Job: close the round service opening in a robot's upper arm, over the shoulder joint.

- Opening: 148.2 mm bore, 13 mm deep, in a flat milled face that is 207 mm across.
- Three M5 threads, 8.5 mm deep, on a 174 mm circle. They are blind.
- The joint must keep out foam dust and water jets, IP65, after repeated opening.
- Screw heads may not stand above the surface. The arm swings past people's work, so edges must be rounded.
- No load but handling knocks.
- Quantity: 40 a year.

A round bore is best sealed by an O-ring on a spigot, since its squeeze does not depend on how tightly the screws are set. The spigot is 148.1 mm across and 6 mm long. Its groove squeezes a 2 mm cord by 0.4 mm, a fifth. The screws stand outside this seal and their threads are blind, so they need no sealing.

Groove, spigot and face are all round and must run true, so the cap is turned from 6061-T6 bar and then drilled on the mill. It is 200 mm across, 3.5 mm inside the face's edge all round.

The crown rises from 9 mm at the rim to 14 mm in the middle, and the rim has a 6 mm radius. Counterbores leave a 5 mm seat, so M5 x 12 screws enter 7 mm of thread with their heads just below the surface. The inside is hollowed until 6 mm remains at the centre, to save weight on a moving link.

CAD program (CadQuery, mm):

```python
"""Shoulder cap; z = 0 lies on the arm's milled face."""

import math
import cadquery as cq

CLEAR = {3: 3.4, 4: 4.5, 5: 5.5, 6: 6.6, 8: 9, 10: 11, 12: 13.5, 16: 17.5}
HEAD = {3: 5.5, 4: 7, 5: 8.5, 6: 10, 8: 13, 10: 16, 12: 18, 16: 24}  # ISO 4762
LEAD_IN = 0.5
CAP_R, CAP_SCREW_R, CAP_TURN = 100, 87, 60
CAP_RIM, CAP_CROWN, CAP_WALL, CAP_SPIGOT, CAP_SEAT = 9, 14, 3, 6, 5  # heights, and the screws' seat
O_RING_BORE, O_RING, O_RING_SQUEEZE, O_RING_GROOVE = 145, 2, 0.4, 2.8
HUB_MOUTH = O_RING_BORE / 2 + O_RING - O_RING_SQUEEZE

# A round cap's half section: a crown with a rounded rim, and a spigot with an O-ring's groove.
r, spigot = CAP_R, HUB_MOUTH - 0.05
groove, z = HUB_MOUTH - O_RING + O_RING_SQUEEZE, -(CAP_SPIGOT - O_RING_GROOVE) / 2
inner = groove - CAP_WALL

# The crown's arc starts level at r / 4 and heads for the rim's corner, which is rounded.
flat, drop = r / 4, CAP_CROWN - CAP_RIM
crown_r = ((r - flat) ** 2 + drop**2) / (2 * drop)
crown_z = CAP_CROWN - crown_r
rim_r = CAP_RIM - 3
rim_x = r - rim_r
rim_z = crown_z + math.sqrt((crown_r - rim_r) ** 2 - (rim_x - flat) ** 2)
reach = crown_r / (crown_r - rim_r)
crown_end = (flat + (rim_x - flat) * reach, crown_z + (rim_z - crown_z) * reach)

cap = (
    cq.Workplane("XZ")
    .moveTo(0, CAP_RIM - 1)
    .lineTo(0, CAP_CROWN)
    .lineTo(flat, CAP_CROWN)
    .tangentArcPoint(crown_end, relative=False)
    .tangentArcPoint((r, rim_z), relative=False)
    .lineTo(r, 0)
    .lineTo(spigot, 0)
    .lineTo(spigot, z)
    .lineTo(groove, z)
    .lineTo(groove, z - O_RING_GROOVE)
    .lineTo(spigot, z - O_RING_GROOVE)
    .lineTo(spigot, LEAD_IN - CAP_SPIGOT)
    .lineTo(spigot - LEAD_IN, -CAP_SPIGOT)
    .lineTo(inner, -CAP_SPIGOT)
    .lineTo(inner, CAP_RIM - 1)
    .close()
    .revolve(360, (0, 0, 0), (0, 1, 0))
)

result = (
    cap.faces(">Z")
    .workplane()
    .polarArray(CAP_SCREW_R, CAP_TURN, 360, 3)
    .cboreHole(CLEAR[5], HEAD[5] + 1.5, CAP_CROWN - CAP_SEAT)
)
```
